- Lets the owner lift a filter cassette out of a robot cleaner's dust bin, and keeps the filters in the cassette.
- Datum: the top face of the uppermost filter, at the cassette's middle.
- The cassette has two upright lugs facing each other, inner faces 67.6 mm apart, tops at +5.0.
- Each lug is about 1.2 mm thick and has a window 2.2 mm wide, from +1.0 to +3.2.
- The bin's lid closes at +11.3.
- Pull: 10 N upward, by two fingers.
- It comes off without tools when the filters are changed.
- Dry dust; the cassette may be rinsed.
- 100,000 a year.

Both jobs fit in one flat bridge between the lugs: its lower edge lies on the filter, its upper part is the grip. It is 2 mm thick, to enter the 2.2 mm windows, and is moulded lying flat in ABS, so barbs and grip all form in a simple two-part mould.

- The bridge is 67.3 mm long. A barb at each end stands out 0.7 mm and catches about 0.55 mm of its lug. At 5 N a side that is a contact pressure of 5 / (2 × 0.55) = 4.5 MPa.
- The barbs slope underneath, so the bridge snaps in from above. Pressing the thin lugs outward frees it.
- The middle rises to +10.2, 1.1 mm under the lid.
- A slot 27 by 5 mm gives fingertips an edge to pull on. The bar above it is 2.7 mm deep; 10 N at its middle gives at most 14 MPa with its ends held.

The model, in CadQuery:

```python
"""Filter handle. A bridge with a pull loop. It snaps into the tray's two lugs and holds the filters in; y counts from the tray's middle, and the brief's datum, the filter's top face, is at z = 51.3 (FILTER_TOP)."""

import cadquery as cq

DUST_ROOM = (-72, 72, -128, -56.1)
FILTER_TOP = 51.3
TRAY_LUG_Z = 56.3
GRIP_TOP = 61.5
GRIP_T = 2.0
DUST_Y, TRAY_WALL, TRAY_CATCH, TRAY_BARB = sum(DUST_ROOM[2:]) / 2, 2.15, (52.3, 54.5), 0.7


def mirrored(half):
    return half + [(-x, y) for x, y in reversed(half)]


end, (low, high) = DUST_ROOM[3] - DUST_Y - TRAY_WALL - 0.15, TRAY_CATCH
half = [(end, FILTER_TOP), (end, low + 0.2), (end + TRAY_BARB, low + 1.6), (end + TRAY_BARB, high - 0.05), (end, high - 0.05), (end, TRAY_LUG_Z), (end - 8, TRAY_LUG_Z), (end - 16, GRIP_TOP)]

result = (
    cq.Workplane("YZ")
    .polyline(mirrored(half))
    .close()
    .moveTo(0, TRAY_LUG_Z)
    .slot2D(22 + 5, 5)
    .extrude(GRIP_T / 2, both=True)
)
```
